The right cover of a bench instrument is 1.5 mm painted steel, and a slot 308 mm wide is cut 112.5 mm up from its lower edge to let a swing arm out; a stiffener inside the cover, above the slot, must keep this weakened side flat when it is handled and wiped. With y from the case's front and heights from the bench, the slot runs from y 70 to 378 and up to 237, and a shutter behind it rises to 242. The cover is lowered from above, 15 mm behind its place, past a deck whose edge lies 16.5 mm inside the cover's inner face, and then slides forward, so the stiffener has from y 2 to 654; 500 are needed a year.

A slot that is open at the bottom leaves the cover's side with no unbroken lower edge to hold it straight. I add an angle of 1.5 mm DC01, laser cut and folded once. It is the cover's own kind of steel, so the two can be spot welded and then powder coated together.

The upright leg is about 21 mm high and lies flat on the cover for the welds. The other leg points inward by 14 mm and does the stiffening: 1.5 x 14³ / 12 = 343 mm⁴, against 21 x 1.5³ / 12 = 6 mm⁴ for the flat leg alone. At 14 mm it still passes the deck's edge by 2.5 mm as the cover comes down.

The underside lies at height 247, 10 mm above the slot and 5 mm above the raised shutter. The angle runs from y 20 to 640, well past both ends of the slot, so it ties the weak part to the whole side.

CAD program (CadQuery, mm):

```python
"""Lintel."""

import cadquery as cq

HALF = 280
SHEET = 1.5
LEDGE, LEDGE_Y, LINTEL_Z = 14, (20, 640), 247  # flanges that stiffen the covers' free edges

x, z = HALF - SHEET, LINTEL_Z  # outer corner of the bend
top = z + SHEET / 2 + 20

result = (
    cq.Workplane("XZ", origin=(0, LEDGE_Y[1], 0))
    .moveTo(x - LEDGE, z)
    .lineTo(x - 2 * SHEET, z)
    .tangentArcPoint((x, z + 2 * SHEET), relative=False)
    .lineTo(x, top)
    .lineTo(x - SHEET, top)
    .lineTo(x - SHEET, z + 2 * SHEET)
    .tangentArcPoint((x - 2 * SHEET, z + SHEET), relative=False)
    .lineTo(x - LEDGE, z + SHEET)
    .close()
    .extrude(LEDGE_Y[1] - LEDGE_Y[0])
)
```
